We need the piece that hangs a wheel rocker's pin under the deck of a transport robot that weighs 400 kg laden. Two hold each pin, one at either end, and there are two pins: 1,600 pieces a year.

Take the pin's axis as datum. The pin is 16 mm and runs across the robot. The deck's flat steel underside is 58 mm above it. Directly over the axis, a steel cross member runs parallel to the pin, tight under the deck; it is 6 mm thick and 22 mm deep, and must pass through unbroken. The rocker's bearing turns against the inner face. It is 82 mm long over its flanges, which are 24 mm across; the inner faces of a pair stand 82.8 mm apart.

The pin pushes the piece up with 1.2 kN; count on double that over door sills. Both ends of a pin must line up after the frame is finished. Indoor use, with floor dirt and damp mopping.

The load is small, but the two pin holes must line up on a welded frame. I cut the lug from 6 mm S235 by laser, with the hole at only 14 mm, and weld it to the deck. Afterwards both holes are bored in line to 15.75 mm, with the bar guided in a jig, and reamed to 16 mm. Holes that welding has pulled up to 0.8 mm out of place then still clean up. The frame's powder coat is masked at the bore and, 26 mm across, on the inner face round it, where the bearing turns.

The lug is 44 mm wide and 80 mm tall. A slot 6.2 mm wide and 22 mm deep in its top edge fits over the cross member with 0.1 mm a side. This places the lug fore and aft for welding and leaves the member whole. Along the member the lug can slide, so a jig sets it there, with an 82.8 mm spacer clamped between the two lugs until the welds are cold.

Between slot and hole 28 mm of steel remains, on the side the pin pushes. Beside and below the hole there is 14 mm. At 2.4 kN the pin bears with 2,400 / (16 × 6) = 25 MPa. The lower corners are rounded to 20 mm.

The model, in CadQuery:

```python
"""Pivot lug. The origin is on the pin's axis, y points up and z along the pin. The hole is drawn as reamed after welding."""

import cadquery as cq

LEAD_IN = 0.5
DECK_Z = 140
CROSS_H = 22
LUG_T = 6
LUG_W = 44
LUG_R = 20
SLOT_PLAY = 0.2
PIVOT_Z = 82
PIN_HOLE = 16

drop = DECK_Z - PIVOT_Z
lug = (
    cq.Workplane("XY")
    .moveTo(0, -LUG_W / 2)
    .rect(LUG_W, drop + LUG_W / 2, centered=(True, False))
    .extrude(LUG_T)
    .edges("|Z and <Y")
    .fillet(LUG_R)
    .faces(">Z")
    .workplane(origin=(0, 0, 0))
    .moveTo(0, drop)
    .rect(LUG_T + SLOT_PLAY, 2 * CROSS_H)
    .cutThruAll()
    .faces(">Z")
    .workplane(origin=(0, 0, 0))
    .cskHole(PIN_HOLE, PIN_HOLE + 2 * LEAD_IN, 90)
)

result = lug
```
